A 12 kg garden robot is carried by a handle at its tail. This piece is the handle's lower half. 20,000 a year.

Datum: the lid's flat top, on the midline, level with the two cover screws; u runs rearward.
- It lies on the lid, whose raised part starts 20 mm forward of the datum. The lid ends at u 42, and at u 48 outside y ±66; behind that the piece hangs free.
- Screws of 4.2 mm pass up through it at u 0, y ±95.5 (top cover), and u 36, y ±90 and u 41, y ±74 (upper half). The bosses they enter end 3.5 mm above the lid.
- The upper half meets it 13.5 mm above the lid. Its outline runs through u 14, y ±108; u 58, y ±100; u 90, y ±66. Its finger opening, 30 x 112 mm, is centred at u 58.
- Two 2.9 mm screws join the halves at u 81.5, y ±40, into bosses ending 8.5 mm above the lid.
- Under the top cover, 210 mm of width is free. The cover's rear wall ends 13.7 mm above the lid.
- Load: 240 N upward at u 81.5, y 0. Outdoors; water must run out.

The piece has to carry a hand's pull into screws near its front, and follow the outline of the upper half. I mould it in 30% glass-filled polypropylene as an open tray with 3.5 mm walls and floor. The floor fits exactly between lid and bosses, so the screws clamp solid material.

A tongue runs forward under the top cover to u -10. It lengthens the base that resists prying and takes the cover's screws.

Behind the finger opening a bar 17 mm wide remains. Taken as a simple beam over 112 mm, it sees 240 x 112 / 4 = 6.7 N m. Even without help from the upper half, that is under 30 MPa in its channel section, well below the material's strength.

Five 2 mm ribs tie the opening's edge and the tray to the tongue's front wall. The two joining screws sit in pockets from below, so their heads are sunk. A 3.4 mm hole in the middle of the bar drains only the stretch between these pockets, which fill the channel's width. With that hole alone, water would stand 5 mm deep in the tray on either side, and 9 mm deep in the two cells that the middle three ribs shut in. So the floor also has a 3.4 mm hole at u 65, y ±72, behind the lid's end. The two cells lie on the lid, which would close a hole in their floor. They drain into the finger opening instead: its front wall has a notch 4 mm wide at y ±20, from its top edge down to the floor.

CAD program (FreeCAD, mm):

```python
"""Handle lower. x forward, y left, z up; the brief's datum lies at x -70, y 0, z 173.5, and its u runs toward -x."""

import math
import FreeCAD as App
import Part
from FreeCAD import Vector

WALL, CHASSIS_WALL, SEAM, DRAFT = 3.2, 3.5, 0.3, 1.5
CLEAR = 4.8
SMALL_CLEAR = 3.4
RIM_Z = 170
LID_Z = RIM_Z + CHASSIS_WALL
TAIL_SCREW = (-70, 95.5)
HANDLE_SCREWS = [(-106, 90), (-111, 74)]
GRIP_SCREW = (-151.5, 40)
TAIL_X = -84
TAIL_Y = 108
HANDLE_PLAN = [(TAIL_X - SEAM, TAIL_Y, 0), (-128, 100, 12), (-160, 66, 12)]
HANDLE_SEAM, GRIP_HOLE_X, GRIP_HOLE = 187, -128, (30, 112)
TRAY_DRAIN, CELL_NOTCH = (-135, 72), (GRIP_HOLE_X + (GRIP_HOLE[0] + CHASSIS_WALL) / 2, 20)  # the notch lies in the opening's front wall


def tan(angle):
    return math.tan(math.radians(angle))


def both(spots):
    """Each spot on the left, and its twin on the right."""
    return [(x, side * y) for x, y in spots for side in (1, -1)]


def whole(half):
    """A symmetric outline from its left half."""
    return half + [(x, -y, radius) for x, y, radius in half[::-1]]


def outline(corners, grow, z):
    """The edges of an anticlockwise convex polygon of (x, y, corner radius) at height z, grown by one amount."""
    count = len(corners)
    spots = [Vector(x, y, z) for x, y, radius in corners]
    ends = []
    for k, here in enumerate(spots):
        a = (here - spots[k - 1]).normalize()
        b = (spots[(k + 1) % count] - here).normalize()
        point = here + (a - b) * (grow / a.cross(b).z)
        radius = corners[k][2] + grow if corners[k][2] else 0
        half_turn = a.getAngle(b) / 2
        reach = radius * math.tan(half_turn)
        middle = point + (b - a).normalize() * (radius / math.cos(half_turn) - radius)
        ends.append((point - a * reach, middle, point + b * reach))
    edges = []
    for k, (start, middle, end) in enumerate(ends):
        edges.append(Part.makeLine(ends[k - 1][2], start))
        if corners[k][2]:
            edges.append(Part.Arc(start, middle, end).toShape())
    return edges


def oblong(length, width, radius=0, at=(0, 0)):
    return [(at[0] + i * length / 2, at[1] + j * width / 2, radius) for i, j in ((1, 1), (-1, 1), (-1, -1), (1, -1))]


def drafted(corners, foot, tip, grow=0, draft=DRAFT):
    """An outline raised from foot to tip, narrowing by the draft; its flat sides are planes and its round corners cones."""
    near = outline(corners, grow, foot)
    far = outline(corners, grow - abs(tip - foot) * tan(draft), tip)
    faces = [Part.Face(Part.Wire(near)), Part.Face(Part.Wire(far))]
    for a, b in zip(near, far):
        a0, a1 = a.valueAt(a.FirstParameter), a.valueAt(a.LastParameter)
        b0, b1 = b.valueAt(b.FirstParameter), b.valueAt(b.LastParameter)
        if isinstance(a.Curve, Part.Circle):
            angle = math.degrees(a.LastParameter - a.FirstParameter)
            faces.append(Part.makeLine(a0, b0).revolve(a.Curve.Center, Vector(0, 0, 1), angle))
        else:
            faces.append(Part.Face(Part.makePolygon([a0, a1, b1, b0, a0])))
    return Part.Solid(Part.Shell(faces))


def peg(d, foot, tip, at=(0, 0), draft=0):
    """A round of diameter d at its foot, narrowing toward its tip by the draft."""
    base, way = Vector(at[0], at[1], foot), Vector(0, 0, math.copysign(1, tip - foot))
    length = abs(tip - foot)
    if draft:
        return Part.makeCone(d / 2, d / 2 - length * tan(draft), length, base, way)
    return Part.makeCylinder(d / 2, length, base, way)


def rib(x1, x2, y, root, tip, thick=2, draft=0.5):
    """A straight rib along x, from x1 to x2."""
    return drafted(oblong(x2 - x1, thick, 0, ((x1 + x2) / 2, y)), root, tip, draft=draft)


def grip_hole(near, far, grow):
    return drafted(oblong(*GRIP_HOLE, 7, (GRIP_HOLE_X, 0)), near, far, grow, -2)


def handle_lower_skin(inset=0):
    seam, foot = HANDLE_SEAM + inset, LID_Z + inset
    skin = drafted(whole(HANDLE_PLAN), seam, foot, -inset, 2)
    tongue = drafted(oblong(36, 2 * (TAIL_Y - WALL - 0.4), 0, (TAIL_SCREW[0] - 8, 0)), seam, foot, -inset, 2)  # tongue under the cover
    skin = skin.fuse(tongue).removeSplitter()
    skin = skin.cut(grip_hole(seam + 1, foot - 1, inset))
    skin = skin.cut([peg(7 + 2 * min(inset, 2.2), HANDLE_SEAM - 7 + min(inset, 2), foot - 1, at, -1) for at in both([GRIP_SCREW])])
    return skin


lower = handle_lower_skin().cut(handle_lower_skin(CHASSIS_WALL))
lower = lower.fuse([rib(-110, -62, y, LID_Z + 1, HANDLE_SEAM - 1) for y in (-82, -40, 0, 40, 82)]).removeSplitter()
lower = lower.cut([peg(CLEAR, LID_Z - 1, LID_Z + 4, at) for at in both([*HANDLE_SCREWS, TAIL_SCREW])])
lower = lower.cut([peg(SMALL_CLEAR, LID_Z, HANDLE_SEAM, at) for at in [*both([GRIP_SCREW, TRAY_DRAIN]), (GRIP_SCREW[0], 0)]])  # the middle one drains the bar
lower = lower.cut([drafted(oblong(8, 4, 0, at), LID_Z + CHASSIS_WALL, HANDLE_SEAM + 1, draft=-1) for at in both([CELL_NOTCH])])  # drain the cells between the middle ribs

result = lower.removeSplitter()
Part.show(result)
```
